A 2 mm steel crankshaft turns at about 23 rpm in two wooden parts of a desk automaton and needs a bearing in each that damp air does not tighten. Measured from the inner face of the wood, one seat is a blind 4.05 mm hole, 2.6 mm deep, into which the shaft reaches 2 mm; the other goes through a 3 mm plate, with a rotating hub 0.25 mm beyond its far side and a 4 mm shaft collar that can bear endways on the near side, 0.75 mm off the wood. The side load stays under 10 N, there is no lubrication, and the same bearing should serve both places, 800 a year.

One bearing for a blind and a through seat must be shorter than the shallower of them. The body is 2.5 mm long: it stops 0.1 mm above the blind floor and stays inside the 3 mm plate, clear of the hub.

It is turned from free-cutting brass, which runs dry against steel at this speed. At 10 N over about 2 mm of length on a 2 mm shaft the pressure is 2.5 MPa, which is low for brass.

The bore is 2.1 mm. That 0.1 mm of play forgives two seats that are not quite in line. The body is 4 mm in a 4.05 mm hole, a gap for adhesive. A flange of 6 × 0.5 mm sets the depth and gives the collar a metal face, with 0.25 mm of float. Chamfers of 0.3 mm lead in the body and the shaft.

The model, in build123d:

```python
"""Bush."""

from build123d import *

LEAD_IN = 0.3
BUSH_D, BUSH_L, BUSH_BORE, FLANGE_D, FLANGE_T = 4, 2.5, 2.1, 6, 0.5
Z_MIN = (Align.CENTER, Align.CENTER, Align.MIN)
Z_MAX = (Align.CENTER, Align.CENTER, Align.MAX)

with BuildPart() as bush:
    Cylinder(BUSH_D / 2, BUSH_L, align=Z_MIN)
    chamfer(bush.edges().sort_by(Axis.Z)[-1], LEAD_IN)
    Cylinder(FLANGE_D / 2, FLANGE_T, align=Z_MAX)
    Hole(BUSH_BORE / 2)
    chamfer(bush.edges().filter_by(GeomType.CIRCLE).group_by(SortBy.RADIUS)[0], LEAD_IN)

result = bush.part
```
